Design the moving jaw of a prosthetic gripper, 50 a year. Rubber bands close it and a line from the wearer's shoulder opens it.

The origin is the hinge pivot. x runs toward the fingertips, y toward the opening side, and the jaw lies flat in that plane. It is carried in a fork whose cheeks are 9.6 mm apart, with a 3 mm pin at (10, 24). Around the pin the cheeks' outline has its corners at (-7, 14), (-2, 26), (13, 30), (15, 23), (11, 15) and (8, -11). The fixed jaw's stem has its upper face at y = 12.5, and the jaw must clear it when swung open by 50°.

The jaws meet on a plane that starts at (56, -9) and slopes down at 44°. The fixed jaw's tip there is 26 mm long and 15 mm wide. Each tip carries a 1 mm rubber pad.

The line comes from a guide at (-89, 49) and needs a lever of about 40 mm. On a wide object the pinch reaches 30 N at the far end of the tip. Between the jaws there must be room for a handle or tube.

The jaw is a curved arm, bowed outward to leave room for a handle, with a paddle at its tip. It bends in its own plane, so it is printed flat and solid in PETG, with the layers running from root to tip.

Where the arm leaves its root, 30 N × 77 mm gives 2.3 N m. The arm is 7.5 mm deep and 9 mm thick with rounded edges, about 78 mm³, so the stress is near 30 MPa. I allow 35, which is close, so a 10 mm radius blends the arm into its root.

The root is 9.3 mm thick, leaving 0.15 mm on each side in the fork for epoxy; the 3 mm pin sets its place but not its angle, so the two tips are clamped together, pad on pad and end to end, while the epoxy sets. Its lower edge is cut back to meet the stem at full opening.

The paddle matches the fixed tip and stands 1 mm off the meeting plane for its pad. A 14 mm ball on the jaw's back, at (47, 36), takes the line through a 2 mm hole and gives the 40 mm lever. It is also a knob for the other hand.

The part in CadQuery (millimetres):

```python
"""Moving jaw. The axes are the brief's, but the origin isn't: here the hinge pivot is at JAW_PIVOT, (44, -6)."""

import cadquery as cq

PIN_SEAT = 3.1
JAW_PIVOT, JAW_PIN, JAW_OPEN = (44, -6), (54, 18), 50
MOVING_ARC = ((50, 19), (82, 19), (103, -17))
JAW_W, JAW_T, JAW_ROUND = 7.5, 9, 1.5
FORK_GAP = 9.6
BOND_LINE, ROOT_ROUND = 0.15, 10  # epoxy fills the room on either side of the moving jaw's root; the arm blends into the root
ROOT_T = FORK_GAP - 2 * BOND_LINE
TAIL_TOP = -8
TAIL_BACK = -16
TAIL_LIP = -18
FORK_EDGE = [(14, TAIL_BACK), (13, TAIL_LIP), (10, TAIL_LIP), (10, -9), (30, TAIL_TOP), (37, 8), (42, 20), (57, 24), (59, 17), (55, 9), (52, -17), (42, -15),
             (30, TAIL_LIP), (27.5, TAIL_LIP), (27.5, TAIL_BACK)]  # the fork's outline, of which the root keeps only the top
STEM_H = 13
TIP = cq.Location((100, -15, 0), (0, 0, -44))
TIP_L, TIP_W, TIP_T, TIP_ROUND, TIP_PAD = 26, 15, 5, 1.5, 1
BALL, BALL_D, BALL_ANGLE, BALL_EYE = (91, 30), 14, 60, 2


def jaw_tip(side):
    """A paddle on the plane where the jaws meet, and all that lies across that plane."""
    plane = TIP * cq.Location((0, 0, 0), (-90 * side, 0, 0)) * cq.Location((0, 0, TIP_PAD))
    paddle = tip_blank().faces("<Z or >Z").edges().fillet(TIP_ROUND)
    across = cq.Workplane(origin=(0, 0, -12)).box(30, 30, 12, centered=(True, True, False))
    return paddle.val().moved(plane), across.val().moved(plane)


def tip_blank():
    outline = [(0, -JAW_T / 2), (0.45 * TIP_L, -TIP_W / 2), (TIP_L, -TIP_W / 2), (TIP_L, TIP_W / 2), (0.45 * TIP_L, TIP_W / 2), (0, JAW_T / 2)]
    blank = cq.Workplane().polyline(outline).close().extrude(TIP_T)
    blank = blank.edges("|Z").edges(">X").fillet(6)
    return blank.edges("|Z").edges(">>X[1]").fillet(10)


def slot_arc(points, width, thickness):
    """A round-ended bar along the arc through three points, centred on the XY plane."""
    middle = cq.Edge.makeThreePointArc(*[cq.Vector(p) for p in points])
    centre, radius = middle.arcCenter(), middle.radius()
    inner = [centre + (cq.Vector(p) - centre) * (1 - width / 2 / radius) for p in points]
    outer = [centre + (cq.Vector(p) - centre) * (1 + width / 2 / radius) for p in points]
    return (
        cq.Workplane(origin=(0, 0, -thickness / 2))
        .moveTo(outer[0].x, outer[0].y)
        .threePointArc(outer[1], outer[2])
        .tangentArcPoint(inner[2], relative=False)
        .threePointArc(inner[1], inner[0])
        .tangentArcPoint(outer[0], relative=False)
        .close()
        .extrude(thickness)
    )


def jaw_arc(points):
    return slot_arc(points, JAW_W, JAW_T).faces("<Z or >Z").edges().fillet(JAW_ROUND)


def jaw_root():
    above_stem = (
        cq.Workplane(origin=(*JAW_PIVOT, 0))
        .transformed(rotate=(0, 0, -JAW_OPEN))
        .center(0, STEM_H / 2 - JAW_PIVOT[1])
        .box(80, 40, 2 * ROOT_T, centered=(True, False, True))
    )
    return (
        cq.Workplane(origin=(0, 0, -ROOT_T / 2))
        .polyline(FORK_EDGE).close().extrude(ROOT_T)
        .edges("|Z").edges(">>Y[-1] or >>Y[-2]").fillet(4)
        .intersect(above_stem)  # meets the stem when open
        .edges("|Z").edges("<X").fillet(1.2)
    )


def root_blend():
    thickness = JAW_T - 2 * JAW_ROUND
    corner, foot = FORK_EDGE[8:10]
    beyond = (corner[0] + (corner[0] - foot[0]) / 2, corner[1] + (corner[1] - foot[1]) / 2)
    web = cq.Workplane(origin=(0, 0, -thickness / 2)).polyline([foot, beyond, JAW_PIN]).close().extrude(thickness)
    return (
        slot_arc(MOVING_ARC, JAW_W, thickness)
        .union(web)
        .edges("|Z").edges(cq.selectors.NearestToPointSelector((*corner, 0)))
        .fillet(ROOT_ROUND)
    )


paddle, across = jaw_tip(1)
ball = (
    cq.Workplane()
    .sphere(BALL_D / 2)
    .union(cq.Workplane("YZ", origin=(-BALL_D / 2 - 1, 0, 0)).cylinder(7, 3.5))
    .rotate((0, 0, 0), (0, 0, 1), BALL_ANGLE)
    .translate((*BALL, 0))
)
jaw = (
    jaw_arc(MOVING_ARC)
    .union(jaw_root())
    .union(root_blend())
    .cut(cq.Workplane(obj=across))
    .union(cq.Workplane(obj=paddle))
    .union(ball)
    .cut(cq.Workplane("YZ", origin=(*BALL, 0)).cylinder(2 * BALL_D, BALL_EYE / 2))
    .cut(cq.Workplane(origin=(*JAW_PIN, 0)).cylinder(2 * JAW_T, PIN_SEAT / 2))
)

result = jaw
```
